This panel is the floor of a toy dishwasher's cabinet and passes its load to four feet. Sizes in mm, x from the cabinet's middle, y back from its front edge.
- Two side panels, 9 thick and 220 deep, stand on it at x = ±135.5, their outer faces flush with its ends. Each lower edge has 4 mm dowels standing out 6 at y = 18 and 156, and 2.1 mm screw pilots at y = 48 and 186.
- A back panel 3 thick and 269 wide stands from y = 198 to 201 and reaches 4 below the floor's upper face.
- Feet 30 across, at x = ±101 and y = 22 and 190, screw from below into M6 press-in nuts, 8 across and 8 long, with a flange 12 × 1.
- A leaning child can put 150 N on one corner.
- Used indoors by children from three; no sharp edges.
- 5,000 a year.

The panel is 9 mm MDF, routed and painted. That thickness holds the whole 8 mm nut. Each nut goes in from above, with its flange in a 1 mm recess, so the floor stays flat and tightening a foot pulls the flange onto the board.

A corner load comes down 19.5 mm outside the foot's edge. On a strip only 30 mm wide that is 150 × 19.5 / 405 = 7 MPa, against about 23 for the board.

The back stands in a groove 3.5 wide and 4 deep, which stops short of both ends so that it doesn't show from the side. The rear nut seats end 1.75 mm in front of it.

The side screws sit only 4.5 mm from the edge. Their holes are plain, for flat-bearing heads, because a countersunk head would wedge the MDF apart there. The dowel holes are 6.5 deep, so the dowels don't bottom before the sides seat. The outer edges of both faces are rounded to 1 mm; the four short upright corners are left square and need easing before paint.

The part in OpenSCAD (millimetres):

```openscad
// Base.

$fn = 96;

T = 9;
WIDTH = 280;
DEPTH = 220;
INNER_X = WIDTH / 2 - T;
WALL_X = (WIDTH - T) / 2;
FEET = [for (y = [22, 190], x = [-101, 101]) [x, y]]; // the rear feet stand as far back as the back's groove allows
SCREW_Y = [48, 186];
DOWEL_Y = [18, 156];
DOWEL_D = 4;
DOWEL_IN = 6;
WALL_SCREWS = [for (x = [-WALL_X, WALL_X], y = SCREW_Y) [x, y]];
WALL_DOWELS = [for (x = [-WALL_X, WALL_X], y = DOWEL_Y) [x, y]];
BACK_Y = 198;
GROOVE_W = 3.5;
GROOVE_DEEP = 4;
PLAY = 0.5;
BACK_W = 2 * (INNER_X + GROOVE_DEEP - PLAY);
CLEAR = 3.2;
INSERT_LIP = 1;
INSERT_HOLE = 8;
INSERT_SEAT = 12.5;
GLUE = 0.1;
SMALL_R = 1;
EPS = 0.01;

// Board with rounded top and bottom edges and sharp upright corners.
module board(size, r) {
    hull()
        for (i = [0 : $fn / 4]) {
            a = i * 360 / $fn;
            side = r * (1 - cos(a));
            end = r * (1 - sin(a));
            translate([side - size.x / 2, side, end])
                cube([size.x - 2 * side, size.y - 2 * side, size.z - 2 * end]);
        }
}

// Round hole from the top face down.
module hole(d, depth) {
    translate([0, 0, T - depth])
        cylinder(d = d, h = depth + EPS);
}

module groove() {
    hull()
        for (x = [-BACK_W / 2, BACK_W / 2])
            translate([x, BACK_Y + GROOVE_W / 2, 0])
                hole(GROOVE_W, GROOVE_DEEP);
}

module base() {
    difference() {
        board([WIDTH, DEPTH, T], SMALL_R);

        groove();

        for (p = WALL_DOWELS)
            translate(p)
                hole(DOWEL_D + GLUE, DOWEL_IN + PLAY);

        for (p = FEET)
            translate(p) {
                hole(INSERT_HOLE, T + EPS);
                hole(INSERT_SEAT, INSERT_LIP);
            }

        for (p = WALL_SCREWS)
            translate(p)
                hole(CLEAR, T + EPS);
    }
}

base();
```
